Under a simulator's cabin lies a flat six-sided ring of three long and three short members, which joins the tops of the motion legs. This is a long member. Distances are from the ring's centre.

- Its outer face lies at 620 mm; the outer faces of the short members lie at 1,030 mm.
- Members meet at 120°. The short ones are 100 mm wide and 60 mm high.
- Steel plates that take the legs are welded under both ends.
- Deck joists are welded across the top of two of the three long members, so top and bottom must be level with the short members.
- Load: 9 kN down at mid-span, half of the moving load during a hard stop.
- Painted after welding, used indoors.

The maker needs 30 a year.

To meet the short members face to face, I use box tube of their outside size, 100 × 60 mm, and mitre each end at 30°. The joint then closes all round without inserts.

The outside edge is 2 × (1,030 − 620 / 2) / cos 30° = 1,663 mm long. The inside edge is 1,547 mm and the centre line 1,605 mm.

What remains is the wall. At mid-span, 9 kN × 1.6 m / 4 gives 3.6 kN m. With a 4 mm wall and the tube lying flat, the section modulus is about 23,000 mm³, so the stress is about 160 MPa. S355 carries that more than twice over.

Two saw cuts finish the part. It has no holes, and all three are alike.

The part in CadQuery (millimetres):

```python
"""Frame side. The origin is the middle of the tube, 570 mm from the ring's centre; y points outward and z up."""

import math
import cadquery as cq

FRAME_LONG, FRAME_SHORT = 620, 1030  # centre to the outside of the long and the short sides
FRAME_W, FRAME_H, FRAME_WALL = 100, 60, 4
FRAME_LONG_L = 2 * (FRAME_SHORT - FRAME_LONG / 2) / math.cos(math.radians(30))
MITRE_LOSS = FRAME_W * math.tan(math.radians(30))
w = FRAME_W
h = FRAME_H
wall = FRAME_WALL
length = FRAME_LONG_L - MITRE_LOSS
start = -30
end = 30

bore = (
    cq.Workplane("XY")
    .box(length + 2 * w, w - 2 * wall, h - 2 * wall)
    .edges("|X")
    .fillet(wall)
)
tube = (
    cq.Workplane("XY")
    .box(length + 2 * w, w, h)
    .edges("|X")
    .fillet(2 * wall)
    .cut(bore)
)

start_shift = w * math.tan(math.radians(start))
end_shift = w * math.tan(math.radians(end))
mitre = (
    cq.Workplane("XY")
    .polyline([
        (-length / 2 - start_shift, -w),
        (length / 2 - end_shift, -w),
        (length / 2 + end_shift, w),
        (-length / 2 + start_shift, w),
    ])
    .close()
    .extrude(h, both=True)
)

result = tube.intersect(mitre)
```
